A breaker pole needs a stationary contact that takes 63 A from the trip coil and leads the arc away when it opens on up to 3 kA. Take the centre of its silver tip (4 x 5 mm, 1 thick) as datum: the trip magnet's core, with a neck of 5 mm, is pressed in 11.5 mm above; the coil's lead, 3.2 mm wire, runs down behind from that height for 10.5 mm, 5.65 mm to one side; and the arc chute's top lies 5.2 mm below, reaching 10.2 mm back from the tip's rear face. The shell is 15 mm wide inside, and the yearly need is 120,000.

One bent strip can be contact, magnet seat and arc horn, which saves joints in the current path. It is copper, 1.5 x 12 mm, from a progressive die.

The width comes from the coil's lead: it lies 5.65 mm off the middle, so the strip must reach 6 mm to that side to be welded to it. The section is then 18 mm², or 3.5 A/mm² at 63 A.

The upright part has a 5 mm hole for the core's neck at the top and carries the brazed tip near the bottom. Below the tip the strip turns back with a 1.2 mm inside radius and runs over the chute to its far end. When the contacts part, the arc's foot leaves the silver and runs along this horn, so the arc is stretched across the plates below it. The horn's underside clears the chute by 0.1 mm. The copper is left bare.

CAD program (CadQuery, mm):

```python
"""Fixed contact.

The centre of the silver tip, which is not drawn, lies at (-2.8, 30, 0).
Y points up and -X to the back.
"""

import cadquery as cq

COPPER = 1.5
STRIP_W = 12
COIL_Y = 41.5
COIL_X = -6.4
WIRE = 3.2
CORE_NECK = 5
HORN_Y = 25.65
CHUTE_X = -7
CHUTE_L = 13
FIXED_X = COIL_X + WIRE / 2  # back of the fixed contact
BEND_R = 1.2  # inside radius

top = COIL_Y + 4.5
end = CHUTE_X - CHUTE_L / 2
inner = (FIXED_X, HORN_Y + COPPER / 2)
outer = (FIXED_X + COPPER, HORN_Y - COPPER / 2)

# Bent copper strip
contact = (
    cq.Workplane("XY")
    .polyline(
        [
            (inner[0], top),
            inner,
            (end, inner[1]),
            (end, outer[1]),
            outer,
            (outer[0], top),
        ]
    )
    .close()
    .extrude(STRIP_W / 2, both=True)
    .edges(cq.selectors.NearestToPointSelector((*inner, 0)))
    .fillet(BEND_R)
    .edges(cq.selectors.NearestToPointSelector((*outer, 0)))
    .fillet(BEND_R + COPPER)
)

# Hole for the neck of the core
neck = (
    cq.Workplane("YZ", origin=(FIXED_X, COIL_Y, 0))
    .circle(CORE_NECK / 2)
    .extrude(2, both=True)
)

result = contact.cut(neck)
```
